Four times a year, a boat's gas sampler needs a rear cross member that joins two side rails, carries the pivots of a lifting linkage and holds a shelf of sampling gear. The rails are angles whose upright webs stand 436 mm apart inside, with 25 mm flanges above the member. From its middle, the pivot lugs bolt on below with M4 screws 152 mm to each side, in pairs 28 mm apart fore and aft, and the shelf lies on top with M4 screws 90 mm to port and 70 mm to starboard. The lugs bring up to 11 N each, and the shelf's 15 N acts some 100 mm ahead of the member; everything is in spray.

Shelf and lugs both want a flat face, one above and one below, so flat bar is the simplest section. I saw it from 50 × 3 mm aluminium 6061-T6, which welds to the rails, and drill it. It is anodised with the finished frame.

The length of 435 mm leaves 0.5 mm at each web, and the ends lie under the rails' flanges for welding. The 50 mm width holds the lugs' screw pairs with 11 mm from hole centre to edge.

A lug's 11 N acts 66 mm from the rail's web, and half of the shelf's 15 N up to 148 mm from it, which makes 1.8 N m. The 4.5 mm hole at a shelf screw leaves 45.5 mm of width, so the stress there is about 27 MPa.

The shelf twists the bar with 1.5 N m, half of it toward each rail, or about 5 MPa in shear. Strength is ample, but a flat bar is soft in twist, so the shelf's front edge will nod a little.

The model, in FreeCAD:

```python
"""Rear bar."""

import FreeCAD as App
import Part
from FreeCAD import Vector

FLAT_T = 3
RAIL_Y = 221
BAR_W = 50
BAR_L = 2 * (RAIL_Y - FLAT_T) - 1
LUG_SCREW_X = 14
LUG_SCREW_Y = 152
SHELF_SCREWS = (-90, 70)
CLEAR_4 = 4.5
SIDES = (1, -1)  # starboard, port; or stern, bow


def plate(length, width, thick, *holes):
    """A flat piece about the origin; holes are (centres, diameter)."""
    piece = Part.makeBox(length, width, thick, Vector(-length / 2, -width / 2, 0))
    for centres, d in holes:
        piece = piece.cut([Part.makeCylinder(d / 2, thick + 2, Vector(x, y, -1)) for x, y in centres])
    return piece


LUG_SCREWS = [(i * LUG_SCREW_X, side * LUG_SCREW_Y) for side in SIDES for i in SIDES]
REAR_BAR_HOLES = [(LUG_SCREWS + [(0, y) for y in SHELF_SCREWS], CLEAR_4)]

result = plate(BAR_W, BAR_L, FLAT_T, *REAR_BAR_HOLES)
Part.show(result)
```
